The servo of our take-off machine hangs on a 10 mm steel plate below a side rail. A flat strut steadies the plate's lower half against the frame's post. We need the piece that gives the strut something to hold on the plate.

Take the corner between the plate's inner face and its press-side edge as datum. The strut ends in a flange 80 mm high, 40 mm wide and 6 mm thick. It must lie flat in line with the plate's edge, and it starts right at the inner face. Its two holes for M6 x 16 screws are 65 mm apart, 20 mm inward from that face. The screws go in from the strut's side.

The servo's mount begins 12 mm from the plate's edge, so there is no room for a spanner behind.

The drive's torque of 14.3 N·m and a belt pull of 150 N, 104 mm above the rail's screws, are held 153 mm below them: (14.3 + 150 x 0.104) / 0.153 = 195 N. Indoor use, 200 a year.

With only 12 mm before the servo's mount, the thread has to be in the piece itself. A block of 10 mm S235, 80 x 32 mm, leaves 2 mm there. It is laser cut, tapped and welded to the plate's inner face, then powder coated with the plate.

It is as high as the strut's flange, so the flange bears along its full height. The two M6 threads go right through. An M6 x 16 screw passes 6 mm of flange and fills the 10 mm of thread, ending flush at the back. Beyond the holes' centres there are 12 mm of metal.

The weld is the awkward point, because the flange lies over the seam. A raised bead would tilt the strut. The edge that meets the plate therefore has a 5 mm bevel, which takes the weld below the surface, and the seam is dressed flush. For 195 N this one seam is ample.

The model, in build123d:

```python
"""Strut lug. Welded to the servo plate; the bevel takes the seam, which is dressed flush under the strut's flange."""

from build123d import *

GRID = 40
PLATE_T = 10
STRUT_FLANGE = (80, 40, 6)
STRUT_SCREWS = 65
LUG_W, LUG_BEVEL = 32, 5
BOTH = (-1, 1)  # lower and upper hole


def pierce(points, d):
    """Holes along z, right through the piece being built."""
    with Locations(*points):
        Hole(d / 2)


with BuildPart() as lug:
    with BuildSketch():
        Rectangle(LUG_W, STRUT_FLANGE[0], align=(Align.MIN, Align.CENTER))
    extrude(amount=-PLATE_T)
    chamfer(lug.edges().group_by(Axis.Z)[-1].sort_by(Axis.X)[0], LUG_BEVEL)
    pierce([(GRID / 2, k * STRUT_SCREWS / 2) for k in BOTH], 6)

result = lug.part
```
